Three antennas sit at the tail of a quadcopter, and I need the bracket that holds them. Datum: the upper deck's underside, midway between two posts; x points aft, z up.

The posts are at y ±14. Each is 5 mm in diameter down to z -12, where a 6 mm shoulder begins. The deck ends at x 4.5 and has a vee notch there, 14 mm wide at the edge and 10.4 mm deep to its rounded root. The video antenna stands upright in the notch on an SMA bulkhead jack: 1/4-36 thread, body 8 mm across flats, put in from below. Its nut is tightened from above with an 8 mm socket, 12 mm outside, before the deck goes on. Two thin receiver antennas point aft, about 40 degrees apart, and are tied on.

The lower deck is at z -35. Loads are only the antennas' weight, vibration and knocks, outdoors. We make 300 a year.

With 300 a year and hardly any load, this is a print, in PETG. It is printed upside down on its flat top, so the two slim prongs lie along the layers, where a knock is least likely to split them.

Two 12 mm high sleeves, drilled to 5.2 mm, slide over the posts and stand on the shoulders; the deck closes them in. A 4 mm web joins them to a ring at x 3.5, which puts the video antenna in the wide part of the notch. From below, a hexagon 8.2 mm across flats keeps the jack from turning. Above it is a 2 mm floor with a 6.5 mm hole, then a well 13 mm across and 6 mm deep that admits the socket.

The prongs splay 20 degrees to each side. Each has a groove 1.8 mm wide for its antenna and an eye near the tip for the tie. The well needs support in printing.

CAD program (build123d, mm):

```python
"""Antenna bracket."""

from build123d import *

STANDOFF_X, STANDOFF_Y = 128.5, 14
SLEEVE_D, SLEEVE_BORE, SLEEVE_H = 8, 5.2, 12
WEB_T = 4
RING_X, RING_D, RING_H = 3.5, 15, 15
RING_BORE, RING_WELL = 13, 6  # take the nut of the video antenna's jack and its 8 mm socket, while the top plate is off
SMA_HOLE_D, SMA_PANEL, SMA_HEX = 6.5, 2, 8.2  # SMA bulkhead jack: 1/4-36 thread, 8 across flats
PRONG_ROOT, PRONG_ANGLE = (3.5, 10.5), 20
PRONG_L, PRONG_H, PRONG_ROOT_W, PRONG_TIP_W = 22.5, 7.5, 7, 2.5
GROOVE_L, GROOVE_W, GROOVE_H = 14, 1.8, 3
EYE_D, EYE_INSET = 3.5, 3.5
STANDOFFS = [(STANDOFF_X, side * STANDOFF_Y) for side in (1, -1)]
FROM_BASE = (Align.CENTER, Align.CENTER, Align.MIN)
FROM_TOP = (Align.CENTER, Align.CENTER, Align.MAX)

sleeves = [(0, y) for _, y in STANDOFFS]
with BuildPart() as bracket:
    Box(WEB_T, 2 * STANDOFF_Y, SLEEVE_H, align=FROM_TOP)
    with Locations(sleeves):
        Cylinder(SLEEVE_D / 2, SLEEVE_H, align=FROM_TOP)
    with Locations((RING_X, 0)):
        Cylinder(RING_D / 2, RING_H, align=FROM_TOP)
    # Two prongs, each with a groove for a receiver antenna and an eye for its tie
    for side in (1, -1):
        prong = Pos(PRONG_ROOT[0], side * PRONG_ROOT[1]) * Rot(Z=side * PRONG_ANGLE)
        with BuildSketch(prong):
            Polygon((-WEB_T, -PRONG_ROOT_W / 2), (PRONG_L, -PRONG_TIP_W / 2), (PRONG_L, PRONG_TIP_W / 2), (-WEB_T, PRONG_ROOT_W / 2), align=None)
        extrude(amount=-PRONG_H)
        with Locations(prong):
            Box(GROOVE_L, GROOVE_W, GROOVE_H, align=(Align.MIN, Align.CENTER, Align.MAX), mode=Mode.SUBTRACT)
            with Locations((PRONG_L - EYE_INSET, 0, -PRONG_H / 2)):
                Cylinder(EYE_D / 2, PRONG_ROOT_W, rotation=(90, 0, 0), mode=Mode.SUBTRACT)
    with Locations([(x, y, -SLEEVE_H) for x, y in sleeves]):
        Cylinder(SLEEVE_BORE / 2, SLEEVE_H, align=FROM_BASE, mode=Mode.SUBTRACT)
    # The jack comes from below: a hexagon holds its body, and its nut draws it against the floor of the well
    with Locations((RING_X, 0)):
        Hole(RING_BORE / 2, RING_WELL)
        Hole(SMA_HOLE_D / 2)
    with BuildSketch(Plane.XY.offset(-RING_H)):
        with Locations((RING_X, 0)):
            RegularPolygon(SMA_HEX / 2, 6, major_radius=False)
    extrude(amount=RING_H - RING_WELL - SMA_PANEL, mode=Mode.SUBTRACT)

result = bracket.part
```
